This shaft carries a finger drive's worm and is turned by a floating coupling disc. From its front end, a bearing of 4 mm bore sits at 0 to 2.5 mm. The worm follows at 2.5 to 12.3, with a 4.00 mm bore and a 4.2 mm wide slot across its last 1.1 mm. A bearing of 5 mm bore at 12.3 to 15.3 takes the thrust; its inner ring is about 6.6 mm outside.

The disc, 10 mm across and 1 mm thick, begins at 15.85 and has two opposite notches 1.5 mm wide at its rim. The motor shaft comes through it on the same axis and ends at 14.3; the worm shaft must hold a 4 × 1.2 mm bearing for it. Peaks are 200 N of thrust either way and 0.17 N m. Make 200 a year.

Everything but the worm is one piece of 420 stainless, turned from bar, hardened, and ground on its seats.

The diameter only grows toward the disc, so bearings and worm go on from the front. The worm's seat is 4.02 mm: this press fit alone carries thrust toward the front, while two flats 4.12 mm apart take the torque. A 6.2 mm collar bears on the thrust bearing's inner ring only, and holds the 10 mm flange 0.1 mm clear of the outer ring.

On the flange stand two lugs, 1.42 mm wide and 1 mm high, as far out as the disc allows. Each then takes 170 / (2 × 4.45) = 19 N at peak.

The small bearing is sunk into the end, mostly inside the thrust bearing, and adds no length. About 0.5 mm of wall remains round it, and a 3.3 mm relief clears the motor shaft's end.

The model, in CadQuery:

```python
"""Worm shaft."""

import cadquery as cq


class Bearing:
    def __init__(self, bore, outside, width, flange_d=0, flange_w=0):
        self.bore, self.outside, self.width = bore, outside, width
        self.flange_d, self.flange_w = flange_d, flange_w


GAP = 0.1  # between what moves and what stands
HARD_PLAY = 0.08  # between hardened faces that aren't ground
SEAT_OVER = 0.005  # k5 journals
LEAD_IN, EDGE = 0.3, 0.15
NOSE_BEARING = Bearing(4, 9, 2.5, 10.3, 0.6)  # F684, floats
THRUST_BEARING = Bearing(5, 11, 3, 12.5, 0.8)  # F685, takes the worm's thrust both ways
PILOT_BEARING = Bearing(2, 4, 1.2)  # 672, in the worm shaft's end; it carries the motor shaft
DOG_W, DOG_L = 4.2, 1
WORM_PRESS = 0.02  # this fit alone holds the worm's thrust toward the nose
LUG_W, LUG_INNER_D = 1.5, 7.8
SHAFT_LUG_H = 1
DISC_D = 10
COLLAR_D, COLLAR_L, FLANGE_T = 6.2, 0.1, 0.4
PILOT_SEAT_D = PILOT_BEARING.outside - 2 * SEAT_OVER
PILOT_SEAT_L = GAP + PILOT_BEARING.width
RELIEF_D, RELIEF_L = 3.3, 0.5  # clears the pilot bearing's inner ring and the motor shaft's end
NOSE_WALL_X = -7
THRUST_X = 5.5
NOSE_BEARING_X = NOSE_WALL_X + 2 * GAP  # stays off the wall when the thrust bearing gives
COLLAR_X = THRUST_X + THRUST_BEARING.width


def worm_shaft_steps():
    """Diameter and end of each step, from the nose: nose journal, worm seat, thrust journal, collar, flange."""
    collar = COLLAR_X - NOSE_BEARING_X
    return [(NOSE_BEARING.bore + SEAT_OVER, NOSE_BEARING.width), (NOSE_BEARING.bore + WORM_PRESS, THRUST_X - DOG_L - NOSE_BEARING_X), (THRUST_BEARING.bore + SEAT_OVER, collar),
            (COLLAR_D, collar + COLLAR_L), (DISC_D, collar + COLLAR_L + FLANGE_T)]


def lug_pair(height):
    """Two lugs for the cross disc, on the x axis, with a lead-in on their flanks."""
    half = (LUG_W - HARD_PLAY) / 2
    flanks = (
        cq.Workplane("YZ")
        .polyline([(-half, 0), (half, 0), (half, height - EDGE), (half - EDGE, height), (EDGE - half, height), (-half, height - EDGE)])
        .close()
        .extrude(DISC_D, both=True)
    )
    return cq.Workplane("XY").circle(DISC_D / 2).circle(LUG_INNER_D / 2).extrude(height).intersect(flanks)


steps = worm_shaft_steps()
dog, face = steps[1][1], steps[-1][1]
seat, floor = PILOT_SEAT_D / 2, face - PILOT_SEAT_L
lugs = lug_pair(SHAFT_LUG_H)

shaft = cq.Workplane("XY")
start = 0
for d, end in steps:
    step = cq.Workplane("XY", origin=(0, 0, start)).circle(d / 2).extrude(end - start)
    if start in (0, dog):
        step = step.faces("<Z").edges().chamfer(LEAD_IN)
    shaft = shaft.union(step)
    start = end

# Two flats drive the worm
flat_y = (DOG_W - HARD_PLAY + COLLAR_D) / 2
flats = (
    cq.Workplane("XY", origin=(0, 0, dog))
    .pushPoints([(0, -flat_y), (0, flat_y)])
    .rect(COLLAR_D, COLLAR_D)
    .extrude(DOG_L)
)
shaft = shaft.cut(flats).union(lugs.translate((0, 0, face)))

# Seat for the pilot bearing
pilot_seat = (
    cq.Workplane("XZ")
    .polyline([(0, face), (seat + LEAD_IN, face), (seat, face - LEAD_IN), (seat, floor), (RELIEF_D / 2, floor), (RELIEF_D / 2, floor - RELIEF_L), (0, floor - RELIEF_L)])
    .close()
    .revolve(360, (0, 0, 0), (0, 1, 0))
)

result = shaft.cut(pilot_seat)
```
